Each end of a mitre saw's arm has a holder that grips a saw guide post and rolls ±45°. Datum: roll axis on the arm's end face; x right, y up, z outward.

- Cradle: half-round seat, radius 50.08, up to a lip at z 10.3; lip radius 42.2, out to z 19.5. Its top edge, at y 0, should stop the roll.
- End face: curved rib, radii 41 to 46.7, 4 high, ±85° about straight down, to stop the holder lifting. A ledge 2 high lies inside it.
- Post: 12 mm, upright at x -15, z 10.8, gripped over 18 by an M5 x 8 set screw.
- Clamp: M5 x 25 screw at (15, -20), bearing on the ledge with 1,500 N.
- Index cone at radius 47, straight down: 4.6 across at z 10.3, sides 15°, entering 2.8. Settings 0, ±22.5, ±45°.
- Blade: passes along x 0.

The user reads the angle every 5°, against a mark on the cradle's front, 32° from straight down toward -x. 40,000 a year.

Slots, scale and a close rim on a small part suit zinc: it is die cast, tumbled and left unpainted, with only the rim milled, the socket reamed and two M5 holes tapped.

The rim has a radius of 50 mm and is 10 mm thick, which leaves 0.3 mm of end play for the clamp screw to take up. In front, a hub of 41.5 mm radius clears the lip. Above it the full radius continues as two caps, which meet the cradle's top edge at 45° each way.

A groove in the back, radii 40.5 to 47 mm and 5 mm deep, runs over the curved rib. The U is 51 mm wide, with a flared kerf in its floor for the blade.

The 12 H7 socket is 20.5 mm deep. Five index slots, 4.6 mm wide with 15° sides, are 3.5 mm deep, so the cone seats on its flanks. The clamp screw has 12 mm of thread. The back is hollowed to save metal.

CAD program (FreeCAD, mm):

```python
"""Guide holder. Its back is at z = 0, which lies 0.3 mm outward of the arm's end face when clamped."""

import math
import FreeCAD as App
import Part
from FreeCAD import Vector

WALL, DRAFT, CORE_DRAFT = 3, 1.5, 2
STOCK = 0.5  # the rim's cut runs this far past its front
TICK_W = 0.6
TICK_DEPTH = 0.4
BEVEL_TICKS = (3, 4.5)
LEDGE_H = 2  # thickens the plate where the wing screw bears
HOLDER_R, HOLDER_HUB_R, HOLDER_RIM_T, HOLDER_T, EAR_H, BEVEL = 50, 41.5, 10, 21, 37.5, 45
GAP_W, FLOOR_Y, KERF_W, KERF_DEPTH = 51, -12, 9, 3.5
GROOVE_R, GROOVE_DEPTH, HOLLOW_R, EJECTOR_D, EJECTOR_ANGLE = (40.5, 47), 5, 37.5, 4.5, 128
BOSS_X, BOSS_Y, BOSS_D, BOSS_H = 15, -20, 9.5, 3.5
SCALE_ZERO, SCALE_R, SCALE_ARC, SCALE_DEPTH = -32, 35.5, (-80, 24), 0.5
POST_D, POST_DEPTH, POST_LEAD = 12, 21, 0.5  # H7 socket for a 12 mm guide post
INDEX_R, INDEX_SLOT, INDEX_DEPTH, INDEX_TAPER, INDEX_ANGLES = 47, (4.6, 9), 3.5, 15, (-45, -22.5, 0, 22.5, 45)
PLAY = 0.3
RIM_STOCK = 0.6  # at the foot of the drafted rim and seat
WING_THREAD = 12
WING_BORE = 5.8
WING_BOSS_R = 5.2
Z_AXIS = Vector(0, 0, 1)


def lean(height, angle=DRAFT):
    return height * math.tan(math.radians(angle))


def polar(r, angle):
    """The point at radius r, angle from -Y toward +X."""
    return r * math.sin(math.radians(angle)), -r * math.cos(math.radians(angle))


def unit(vector):
    return Vector(vector).normalize()


def both_sides(points):
    return [*points, *((-x, y, r) for x, y, r in reversed(points))]


def arc_band(r0, r1, start, end, inset, z):
    """The outline of a sector of a ring, between two angles as for polar, drawn in by inset."""
    middle = (start + end) / 2

    def arc_points(r):
        half = (end - start) / 2 - math.degrees(math.asin(inset / r))
        return [Vector(*polar(r, middle + side * half), z) for side in (-1, 0, 1)]

    inner, outer = arc_points(r0 + inset), arc_points(r1 - inset)
    return Part.Wire([
        Part.Arc(*outer).toShape(),
        Part.LineSegment(outer[2], inner[2]).toShape(),
        Part.Arc(inner[2], inner[1], inner[0]).toShape(),
        Part.LineSegment(inner[0], outer[0]).toShape(),
    ])


def corner_round(before, corner, after, r):
    """The round of a corner: its center, its radius (negative in an inner corner), and the normals at its ends."""
    n0 = Vector(corner.y - before.y, before.x - corner.x, 0).normalize()
    n1 = Vector(after.y - corner.y, corner.x - after.x, 0).normalize()
    radius = r if n0.cross(n1).z > 0 else -r
    return corner - (n0 + n1) * (radius / (1 + n0.dot(n1))), radius, n0, n1


def polygon_rounds(points):
    """The rounds of a counterclockwise polygon, from the x, y and radius of each corner."""
    corners = [Vector(x, y, 0) for x, y, r in points]
    following = corners[1:] + corners[:1]
    return [corner_round(corners[i - 1], corners[i], following[i], points[i][2]) for i in range(len(points))]


def outline(rounds, inset, z):
    """The closed outline through the rounds at height z, drawn in by inset."""
    arcs = []
    for center, radius, n0, n1 in rounds:
        # an arc of more than a half turn has its middle on the far side
        middle = (n0 + n1).normalize() * math.copysign(1, n0.cross(n1).z * radius)
        arcs.append([center + n * (radius - inset) + Vector(0, 0, z) for n in (n0, middle, n1)])
    edges = []
    for i, arc in enumerate(arcs):
        begin = arcs[i - 1][2]
        if (arc[0] - begin).Length > 1e-6:
            edges.append(Part.LineSegment(begin, arc[0]).toShape())
        edges.append(Part.Arc(*arc).toShape())
    return Part.Wire(edges)


def sunk(rounds, top, depth, taper):
    """The room below an outline at height top, narrowing toward its floor."""
    return Part.makeLoft([outline(rounds, 0, top), outline(rounds, lean(depth, taper), top - depth)], True, True)


def hollow_rounds(points):
    """A hollow's rounds: square corners, counterclockwise, closed by the arc of HOLLOW_R.

    The first and last points only tell on which side their lines meet the arc.
    """
    r = 1.5
    corners = [Vector(x, y, 0) for x, y in points]
    rounds = [corner_round(a, b, c, r) for a, b, c in zip(corners, corners[1:], corners[2:])]

    def end_center(corner, normal):
        side = Vector(-normal.y, normal.x, 0)
        across = corner.dot(normal) - r
        along = math.copysign(math.sqrt((HOLLOW_R - r) ** 2 - across**2), corner.dot(side))
        return normal * across + side * along

    n_first, n_last = rounds[0][2], rounds[-1][3]
    first = end_center(corners[0], n_first)
    last = end_center(corners[-1], n_last)
    return [
        (first, r, unit(first), n_first),
        *rounds,
        (last, r, n_last, unit(last)),
        (Vector(0, 0, 0), HOLLOW_R, unit(last), unit(first)),
    ]


def pockets(hollows, depth, angle):
    """The room of a core for each hollow: drafted, with a round at its floor."""
    rooms = []
    for points in hollows:
        rounds = hollow_rounds(points)
        room = Part.makeLoft([outline(rounds, 0, 0), outline(rounds, lean(depth, angle), depth)], True, True)
        floor = max(room.Faces, key=lambda f: f.CenterOfMass.z)
        rooms.append(room.makeFillet(0.5, floor.Edges))
    return rooms


def groove_rounds(inside, top):
    """The rounds of the groove, which ends at x = inside and y = top on both sides."""
    r = 1
    r0, r1 = GROOVE_R
    x, y = inside + r, top - r
    inner = Vector(x, math.sqrt((r0 + r) ** 2 - x**2), 0)
    outer = Vector(math.sqrt((r1 - r) ** 2 - y**2), y, 0)
    inner_left, outer_left = Vector(-inner.x, inner.y, 0), Vector(-outer.x, outer.y, 0)
    left, right, up = Vector(-1, 0, 0), Vector(1, 0, 0), Vector(0, 1, 0)
    center = Vector(0, 0, 0)
    return [
        (center, r1, unit(outer_left), unit(outer)),
        (outer, r, unit(outer), up),
        (Vector(x, y, 0), r, up, left),
        (inner, r, left, unit(inner) * -1),
        (center, -r0, unit(inner) * -1, unit(inner_left) * -1),
        (inner_left, r, unit(inner_left) * -1, right),
        (Vector(-x, y, 0), r, right, up),
        (outer_left, r, up, unit(outer_left)),
    ]


def holder_block():
    gap = polygon_rounds(both_sides([
        (KERF_W / 2 - 1.5, FLOOR_Y - KERF_DEPTH, 1),
        (KERF_W / 2 + 0.5, FLOOR_Y, 1),
        (GAP_W / 2, FLOOR_Y, 4),
        (GAP_W / 2, EAR_H, 1),
        (HOLDER_R, EAR_H, 1),
        (HOLDER_R, HOLDER_R + 2, 1),
    ]))
    # the step for the cradle's lip; its ends stop the tilt
    band = (HOLDER_HUB_R, HOLDER_R + 5, -90 - BEVEL, 90 + BEVEL)
    step = Part.makeLoft(
        [arc_band(*band, 0, HOLDER_T), arc_band(*band, lean(HOLDER_T - HOLDER_RIM_T, 1), HOLDER_RIM_T)], True, True
    )
    foot_r = HOLDER_R + RIM_STOCK
    block = Part.makeCone(foot_r, foot_r - lean(HOLDER_T, CORE_DRAFT), HOLDER_T)
    block = block.cut(sunk(gap, HOLDER_T, HOLDER_T, 1)).cut(step)
    edges = [
        e for e in block.Edges
        if abs(e.CenterOfMass.z - HOLDER_RIM_T) < 0.1
        and isinstance(e.Curve, Part.Circle)
        and e.Curve.Radius < HOLDER_HUB_R + 1
    ]
    return block.makeFillet(0.4, edges)


def holder_casting():
    inside = GAP_W / 2 + WALL - 0.5
    post = POST_D / 2 + WALL
    hollows = [
        [
            (inside, HOLLOW_R),
            (inside, FLOOR_Y - WALL),
            (BOSS_X + WING_BOSS_R, FLOOR_Y - WALL),
            (BOSS_X + WING_BOSS_R, BOSS_Y - WING_BOSS_R),
            (BOSS_X - WING_BOSS_R, BOSS_Y - WING_BOSS_R),
            (BOSS_X - WING_BOSS_R, BOSS_Y + 1),
            (post - BOSS_X, BOSS_Y + 1),
            (post - BOSS_X, -HOLLOW_R),
        ],
        [
            (-BOSS_X - post, -HOLLOW_R),
            (-BOSS_X - post, FLOOR_Y - WALL),
            (-inside, FLOOR_Y - WALL),
            (-inside, HOLLOW_R),
        ],
    ]
    rounds = groove_rounds(inside, EAR_H - 2.5)
    groove = Part.makeLoft(
        [outline(rounds, 0, 0), outline(rounds, lean(GROOVE_DEPTH, 2 * CORE_DRAFT), GROOVE_DEPTH)], True, True
    )
    # relief for the plate's ledge
    relief_r, relief_y, relief_h = GROOVE_R[0] + 1, EAR_H - 6, LEDGE_H + PLAY
    relief_lean = lean(relief_h, 2 * CORE_DRAFT)
    beyond = Part.Face(Part.makePolygon([
        Vector(-HOLDER_R, relief_y, 0),
        Vector(-HOLDER_R, HOLDER_R, 0),
        Vector(-HOLDER_R, HOLDER_R, relief_h),
        Vector(-HOLDER_R, relief_y - relief_lean, relief_h),
        Vector(-HOLDER_R, relief_y, 0),
    ])).extrude(Vector(2 * HOLDER_R, 0, 0))
    relief = Part.makeCone(relief_r, relief_r - relief_lean, relief_h).cut(beyond)

    casting = holder_block().cut(groove)
    for side in (-1, 1):
        x, y = polar(sum(GROOVE_R) / 2, side * EJECTOR_ANGLE)
        ejector = Part.makeCylinder(EJECTOR_D / 2, TICK_DEPTH, Vector(x, y, GROOVE_DEPTH - TICK_DEPTH))
        casting = casting.fuse(ejector)
    casting = casting.cut(relief)
    for room in pockets(hollows, HOLDER_T - WALL, DRAFT):
        casting = casting.cut(room)
    casting = casting.fuse(Part.makeCone(BOSS_D / 2, BOSS_D / 2 - 0.2, BOSS_H, Vector(-BOSS_X, BOSS_Y, HOLDER_T)))
    # cored for the wing screw
    casting = casting.cut(
        Part.makeCone(WING_BORE / 2 + 0.3, WING_BORE / 2, HOLDER_T - WING_THREAD, Vector(BOSS_X, BOSS_Y, 0))
    )

    # index slots
    w, h = INDEX_SLOT
    slot = sunk(polygon_rounds(both_sides([(w / 2, -h / 2, 1.5), (w / 2, h / 2, 1.5)])),
                HOLDER_RIM_T, INDEX_DEPTH, INDEX_TAPER)
    slot = slot.translated(Vector(0, -INDEX_R - 1, 0))
    for angle in INDEX_ANGLES:
        casting = casting.cut(slot.rotated(Vector(0, 0, 0), Z_AXIS, angle))

    # the sunk band of the scale
    band = Part.Face(arc_band(SCALE_R, HOLDER_HUB_R + 1, *SCALE_ARC, 0, HOLDER_T))
    casting = casting.cut(band.extrude(Vector(0, 0, -SCALE_DEPTH)))
    for angle in range(-BEVEL, BEVEL + 1, 5):
        tick = Part.makeBox(
            TICK_W, BEVEL_TICKS[angle % 15 == 0], TICK_DEPTH,
            Vector(-TICK_W / 2, 1 - HOLDER_HUB_R, HOLDER_T - SCALE_DEPTH - TICK_DEPTH),
        )
        casting = casting.cut(tick.rotated(Vector(0, 0, 0), Z_AXIS, SCALE_ZERO + angle))
    return casting


# the rim is machined bright
rim = Part.makeCylinder(HOLDER_R + 2, HOLDER_RIM_T + STOCK).cut(Part.makeCylinder(HOLDER_R, HOLDER_RIM_T + STOCK))

# the post's socket: lead, reamed seat, and the drill's point
mouth = Vector(-BOSS_X, FLOOR_Y, HOLDER_T / 2)
profile = [
    (0, POST_LEAD),
    (POST_D / 2 + 2 * POST_LEAD, POST_LEAD),
    (POST_D / 2, -POST_LEAD),
    (POST_D / 2, 0.5 - POST_DEPTH),
    (POST_D / 2 - 0.1, 0.5 - POST_DEPTH),
    (POST_D / 2 - 0.1, -POST_DEPTH),
    (0, -POST_DEPTH - 0.3 * (POST_D - 0.2)),
    (0, POST_LEAD),
]
socket = Part.Face(Part.makePolygon([mouth + Vector(x, y, 0) for x, y in profile]))
socket = socket.revolve(mouth, Vector(0, 1, 0), 360)

holder = holder_casting().cut(rim).cut(socket)
for x, z in ((-BOSS_X, HOLDER_T / 2), (BOSS_X, HOLDER_T - WING_THREAD)):
    holder = holder.cut(Part.makeCylinder(2.5, HOLDER_T, Vector(x, BOSS_Y, z)))

result = holder.removeSplitter()
Part.show(result)
```
